Four of these, two a side, hang a UPS on the rails of its rack; 40,000 are needed a year. They are fitted to the UPS first, and then slide in along the rails from the front.

Sizes are from the UPS's side face and the line through its two fixing holes.

- **UPS:** tapped M4 holes 133 mm apart in a 2 mm wall. A slot 9 wide and 7 high has its top edge 8.5 mm below the line and its centre 9 mm inside the right-hand hole. 5 mm is free behind the wall.
- **Rail:** its flat side is 2.55 mm out (±0.8). Its top is a half-round of 5 mm radius, with the crown 7 mm above the line. At the front, a flange behind the crown rises to 2.5 mm below it.
- **Room:** 13 mm out from the UPS, 10.4 mm above the line.
- **Load:** 147 N down and 63 N sideways either way. The rail must not spread away from the UPS.
- **Air:** indoor, sometimes damp.

Between the UPS and the rail there is 1.75 mm in the worst case, so the plate is 1.5 mm galvanised DX51D and its flat-head M4 screws sit flush in coined countersinks.

A ledge lies on the rail's crown. Its edge turns down 50 degrees as a lip, reaching about 4 mm past the crown and 2 mm down, which clears the flange. If the rail moves outward, the weight pulls it back with up to 147 × tan 50° = 175 N before friction, well above the 63 N push. The cleat reaches 12.65 mm out, inside the 13 mm.

A notch splits the lip in two. If the shorter stretch, 49 mm, takes all the load, the heel sees about 229 N × 8 mm / 18.4 mm³ = 100 MPa.

A hook 8 mm wide goes through the slot and rises behind the wall, to place the cleat lengthwise within 0.5 mm while its screws are started. A flared thumb tab helps to handle it.

A progressive die stamps it, coining the countersinks before cutting the plate's edge 1.7 mm away. Tumbling takes off the burrs.

The model, in FreeCAD:

```python
"""Cleat. x along it, y up from the top of the ledge, z out from the side of the UPS."""

import math
import FreeCAD as App
import Part
from FreeCAD import Vector

RACK_COLUMNS = 465.1
HOLE_COLUMN = 18
UPS_W = 424  # the maker's chassis: 449.3 over its cleats, whose plates stand 1.05 off the rails (0.25 in the narrowest rack)
BEND_RATIO = 0.8  # inside radius over thickness
CORNER_R = 1
PLAY = 0.3  # a side, between the hems
OUTER_T, INNER_T = 2, 1.5  # sheet gauges
INNER_HEM_R = BEND_RATIO * INNER_T
OUTER_HEM_R = INNER_HEM_R + INNER_T + PLAY
CROWN_R = OUTER_HEM_R + OUTER_T
CLEAT_L = 153
CLEAT_T = 1.5
CLEAT_R = BEND_RATIO * CLEAT_T
HEEL = CLEAT_R + CLEAT_T
PLATE_W, PLATE_CUT = 14, 5
CROWN_OUT = (RACK_COLUMNS - UPS_W) / 2 - HOLE_COLUMN + CROWN_R  # from the side of the UPS
LIP_PAST, LIP_ANGLE, LIP_LEG, LIP_LEAD = 1.75, 50, 2, 6  # turned down, with a lead-in at each end
LIP_AT = CROWN_OUT + LIP_PAST
NOTCH_AT, NOTCH_L, NOTCH_OUT, NOTCH_FLARE = 68, 34, 5, 2
THUMB_W, THUMB_AT, THUMB_ANGLE, THUMB_LEG = 10, 7.5, 30, 2.5
THUMB_RELIEF_W, THUMB_RELIEF_OUT = 2.5, 5.5
LIPS = [(THUMB_W + THUMB_RELIEF_W, NOTCH_AT - NOTCH_FLARE), (NOTCH_AT + NOTCH_L + NOTCH_FLARE, CLEAT_L)]
SCREWS_IN, SCREWS_DOWN = 10, 8.5  # two flat-head screws M4, one near each end, fasten it and carry the load
SCREWS_AT = (SCREWS_IN, CLEAT_L - SCREWS_IN)
SINK_D, SINK_HOLE = 7.6, 5.8  # coined countersinks, which keep the heads clear of the rail
HOOK_AT, HOOK_W, HOOK_DOWN = 130, 8, 20
HOOK_LIP = 3  # rises behind a 2 mm wall, in a slot of the UPS, and locates the cleat for its screws
HOOK_RELIEF_W, HOOK_RELIEF_D = 4, 2.5

XY = App.Rotation()
XZ = App.Rotation(Vector(1, 0, 0), 90)  # normal to -y
YZ = App.Rotation(Vector(1, 1, 1), 120)  # normal to +x


def cleat_lip(start, end):
    """The leg of a cleat's lip as (x, from the bend, radius)."""
    return [(start, 0, 0), (start + LIP_LEAD, LIP_LEG, CORNER_R), (end - LIP_LEAD, LIP_LEG, CORNER_R), (end, 0, 0)]


PLATE_TO_HOOK = [(0, PLATE_W - PLATE_CUT, CORNER_R), (PLATE_CUT, PLATE_W, CORNER_R), (HOOK_AT - HOOK_RELIEF_W, PLATE_W, CORNER_R),
                 (HOOK_AT - HOOK_RELIEF_W, PLATE_W - HOOK_RELIEF_D, CORNER_R), (HOOK_AT, PLATE_W - HOOK_RELIEF_D, CORNER_R)]
PLATE_FROM_HOOK = [(HOOK_AT + HOOK_W, PLATE_W, CORNER_R), (CLEAT_L - PLATE_CUT, PLATE_W, CORNER_R), (CLEAT_L, PLATE_W - PLATE_CUT, CORNER_R)]
THUMB_RELIEF = [(THUMB_W, THUMB_RELIEF_OUT, CORNER_R), (THUMB_W + THUMB_RELIEF_W, THUMB_RELIEF_OUT, CORNER_R)]
NOTCH = [(NOTCH_AT - NOTCH_FLARE, LIP_AT, 0), (NOTCH_AT, NOTCH_OUT, CORNER_R),
         (NOTCH_AT + NOTCH_L, NOTCH_OUT, CORNER_R), (NOTCH_AT + NOTCH_L + NOTCH_FLARE, LIP_AT, 0)]


def flat(plane, corners):
    """A flat of the sheet, on a plane, from its corners (u, v, radius)."""
    points = [Vector(u, v, 0) for u, v, _ in corners]
    sheet = Part.Face(Part.makePolygon(points + points[:1])).extrude(Vector(0, 0, CLEAT_T))
    rounded = [Vector(u, v, CLEAT_T / 2) for u, v, r in corners if r]
    edges = [e for e in sheet.Edges if any((e.CenterOfMass - p).Length < 1e-3 for p in rounded)]
    sheet = sheet.makeFillet(CORNER_R, edges)
    sheet.Placement = plane
    return sheet


def tab(plane, u, width, root, tip):
    """A flat that reaches from v = root to v = tip, with its two free corners rounded."""
    return flat(plane, [(u, root, 0), (u + width, root, 0), (u + width, tip, CORNER_R), (u, tip, CORNER_R)])


def bend(plane, centre, radius, t, start, angle, length):
    """A bend in sheet t thick, drawn about its centre and carried along the plane's normal."""
    def at(r, degrees):
        a = math.radians(degrees)
        return Vector(centre[0] + r * math.cos(a), centre[1] + r * math.sin(a), 0)

    middle, end = start + angle / 2, start + angle
    profile = Part.Wire([
        Part.LineSegment(at(radius, start), at(radius + t, start)).toShape(),
        Part.Arc(at(radius + t, start), at(radius + t, middle), at(radius + t, end)).toShape(),
        Part.LineSegment(at(radius + t, end), at(radius, end)).toShape(),
        Part.Arc(at(radius, end), at(radius, middle), at(radius, start)).toShape(),
    ])
    sheet = Part.Face(profile).extrude(Vector(0, 0, length))
    sheet.Placement = plane
    return sheet


neck = HOOK_DOWN - HEEL
plate = [(0, HEEL, 0), *PLATE_TO_HOOK, (HOOK_AT, neck, 0), (HOOK_AT + HOOK_W, neck, 0), *PLATE_FROM_HOOK, (CLEAT_L, HEEL, 0)]
part = flat(App.Placement(Vector(0, 0, 0), XY), [(x, -down, r) for x, down, r in plate])  # plate
for x in SCREWS_AT:
    part = part.cut(Part.makeCylinder(SINK_HOLE / 2, CLEAT_T, Vector(x, -SCREWS_DOWN, 0)))
    part = part.cut(Part.makeCone(0, SINK_D / 2, SINK_D / 2, Vector(x, -SCREWS_DOWN, CLEAT_T - SINK_D / 2)))

side = App.Placement(Vector(0, 0, 0), YZ)
part = part.fuse(bend(side, (-HEEL, HEEL), CLEAT_R, CLEAT_T, -90, 90, CLEAT_L))

ledge = flat(App.Placement(Vector(0, 0, 0), XZ), [
    (0, HEEL, 0), (0, THUMB_AT, 0), (THUMB_W, THUMB_AT, 0), *THUMB_RELIEF, (LIPS[0][0], LIP_AT, 0), *NOTCH,
    (CLEAT_L, LIP_AT, 0), (CLEAT_L, HEEL, 0)])
part = part.fuse(ledge)

lip_cos, lip_sin = math.cos(math.radians(LIP_ANGLE)), math.sin(math.radians(LIP_ANGLE))
lip_plane = App.Placement(Vector(0, -HEEL + HEEL * lip_cos, LIP_AT + HEEL * lip_sin),
                          App.Rotation(Vector(1, 0, 0), 90 + LIP_ANGLE))
for start, end in LIPS:  # its lip, on both sides of the notch
    part = part.fuse(bend(App.Placement(Vector(start, 0, 0), YZ), (-HEEL, LIP_AT), CLEAT_R, CLEAT_T, 0, LIP_ANGLE, end - start))
    part = part.fuse(flat(lip_plane, cleat_lip(start, end)))

thumb_cos, thumb_sin = math.cos(math.radians(THUMB_ANGLE)), math.sin(math.radians(THUMB_ANGLE))
thumb_plane = App.Placement(Vector(0, CLEAT_R - CLEAT_R * thumb_cos, THUMB_AT + CLEAT_R * thumb_sin),
                            App.Rotation(Vector(1, 0, 0), 90 - THUMB_ANGLE))
part = part.fuse(bend(side, (CLEAT_R, THUMB_AT), CLEAT_R, CLEAT_T, 180, -THUMB_ANGLE, THUMB_W))
part = part.fuse(tab(thumb_plane, 0, THUMB_W, 0, THUMB_LEG))  # thumb tab

part = part.fuse(bend(App.Placement(Vector(HOOK_AT, 0, 0), YZ), (-neck, -CLEAT_R), CLEAT_R, CLEAT_T, 90, 180, HOOK_W))
hook_plane = App.Placement(Vector(0, 0, -2 * CLEAT_R - CLEAT_T), XY)
part = part.fuse(tab(hook_plane, HOOK_AT, HOOK_W, -neck, HOOK_LIP - neck))  # the hook's lip

result = part.removeSplitter()
Part.show(result)
```
